Two jaws close an underwater gripper. One part should serve both sides; 100 a year. They must take bars up to 65 mm thick and still hold a cord without twisting it.

Origin on this jaw's pivot, x forward. The gripper's centreline lies at y -12.5, and the other pivot at y -25. Pivot pins are 5 mm in diameter. The jaws sit between cheeks 16.4 mm apart and swing 40° each.

They are driven by a cross pin, 6 mm in diameter and 16 mm long, which slides along the centreline from x -4.5 (shut) to x 4.5 (open). The rod that carries it fills the middle 6 mm between the cheeks.

Each jaw should press with 100 N, 42 mm ahead of its pivot. If the motor stalls, the rod pulls up to 1.9 kN, shared by both jaws. Expect sand, fresh water and sea water.

The jaw turns the pin's straight stroke into a swing and has to interlace with its twin. I mill it from 6061 and hard-anodise it 25 µm against sand and wear.

It is 16 mm thick, with 0.2 mm a side to the cheeks. The tail is only 4.8 mm thick and lies against one cheek, so the twin, turned over, has its tail at the other, and the rod passes between. A 6.1 mm slot, open at its end, follows the cross pin.

At stall each tail takes 950 / cos 20° = 1,010 N. The slot's side is 5.95 mm wide, and the pin presses 4.1 mm from its root: 4,150 / 28 = about 150 MPa, against a yield of 276.

A flat on the centreline, from x 18 to 42, meets the twin's for cord. From x 40 on the jaw splits into two hooked fingers, 3.4 mm thick, which pass between the twin's with 0.8 mm play. Work is held on both sides at once, so it can't twist. Fully open, the tips stand 75 mm apart.

CAD program (CadQuery, mm):

```python
"""Jaw."""

import math
import cadquery as cq

JAW_PIVOT, JAW_SWING, JAW_T, JAW_LAP, JAW_HUB_R, JAW_TAIL, JAW_SLOT = 12.5, 40, 16, 3.2, 6, (16.5, 18), (9.2, 6.1)
JAW_HEEL, JAW_FLAT, JAW_BITE_R, JAW_HOOK, JAW_TIP, JAW_BACK, JAW_FILLET = 18, 42, 36, 50, 5, 10, 3  # the hook and the back's heading in degrees
FINGERS_X, FINGER_PLAY = 40, 0.8
FINGER_T = (JAW_T - 3 * FINGER_PLAY) / 4
JAW_BORE = 5.1


def polar(radius, degrees):
    return radius * math.cos(math.radians(degrees)), radius * math.sin(math.radians(degrees))


TAIL_ANGLE = -90 - JAW_SWING / 2
FINGER_GAP = FINGER_T + 2 * FINGER_PLAY
FINGER_GAPS_Z = (JAW_T / 2 - FINGER_T, -FINGER_PLAY / 2 - FINGER_T)  # the underside of each finger


def jaw_hook(thickness):
    """The hub and the hook, from z = 0 up."""
    shoulder, heel, flat = polar(JAW_HUB_R, 90 + JAW_BACK), (JAW_HEEL, -JAW_PIVOT), (JAW_FLAT, -JAW_PIVOT)

    def bite(radius, degrees):
        x, y = polar(radius, degrees)
        return JAW_FLAT + x, -JAW_PIVOT - JAW_BITE_R + y

    # the arc from the hub to the heel leaves the hub level
    half_turn = math.atan2(JAW_PIVOT - JAW_HUB_R, JAW_HEEL)
    heel_r = JAW_HEEL / math.sin(2 * half_turn)
    heel_mid = (heel_r * math.sin(half_turn), -JAW_HUB_R - heel_r * (1 - math.cos(half_turn)))
    return (
        cq.Workplane("XY")
        .moveTo(0, -JAW_HUB_R)
        .threePointArc((-JAW_HUB_R, 0), shoulder)
        .tangentArcPoint(bite(JAW_BITE_R + JAW_TIP, 90 - JAW_HOOK), relative=False)
        .lineTo(*bite(JAW_BITE_R, 90 - JAW_HOOK))
        .threePointArc(bite(JAW_BITE_R, 90 - JAW_HOOK / 2), flat)
        .lineTo(*heel)
        .threePointArc(heel_mid, (0, -JAW_HUB_R))
        .close()
        .extrude(thickness)
        .edges("|Z")
        .edges(">>X or >>X[-2]")
        .fillet(JAW_TIP / 3)
    )


def jaw_lap(thickness):
    """The port jaw, shut, about its pin. Its flat lies on the gripper's axis, and its hook curves on across it. The tail laps past that of the other jaw."""
    length, half_width = JAW_TAIL[0], JAW_TAIL[1] / 2
    tail = (
        cq.Workplane("XY")
        .moveTo(0, half_width)
        .lineTo(length, half_width)
        .lineTo(length, -half_width)
        .lineTo(0, -half_width)
        .threePointArc((-half_width, 0), (0, half_width))
        .close()
        .extrude(thickness)
        .edges("|Z")
        .edges(">X")
        .fillet(JAW_FILLET)
    )
    slot = cq.Workplane("XY").center(JAW_SLOT[0] + length / 2, 0).slot2D(length, JAW_SLOT[1]).extrude(thickness)
    tail = tail.cut(slot).rotate((0, 0, 0), (0, 0, 1), TAIL_ANGLE)

    lap = jaw_hook(thickness).union(tail)
    for corner in ((7, -JAW_HUB_R, 0), (0, half_width, 0)):
        lap = lap.edges("|Z").edges(cq.selectors.NearestToPointSelector(corner)).fillet(JAW_FILLET)
    return lap


def make_jaw():
    """Its hook is two fingers, which pass between those of the other jaw: they close on anything from 75 across down to a cord, and can't twist it."""
    gaps = (
        cq.Workplane("XY")
        .pushPoints([(FINGERS_X, 0, z - FINGER_GAP) for z in FINGER_GAPS_Z])
        .box(2 * JAW_BITE_R, 2 * JAW_BITE_R, FINGER_GAP, centered=(False, True, False))
    )
    bore = cq.Workplane("XY").circle(JAW_BORE / 2).extrude(JAW_T, both=True)
    return (
        jaw_hook(JAW_T)
        .translate((0, 0, -JAW_T / 2))
        .union(jaw_lap(JAW_T / 2 - JAW_LAP).translate((0, 0, JAW_LAP)))
        .cut(gaps)
        .cut(bore)
    )


result = make_jaw()
```
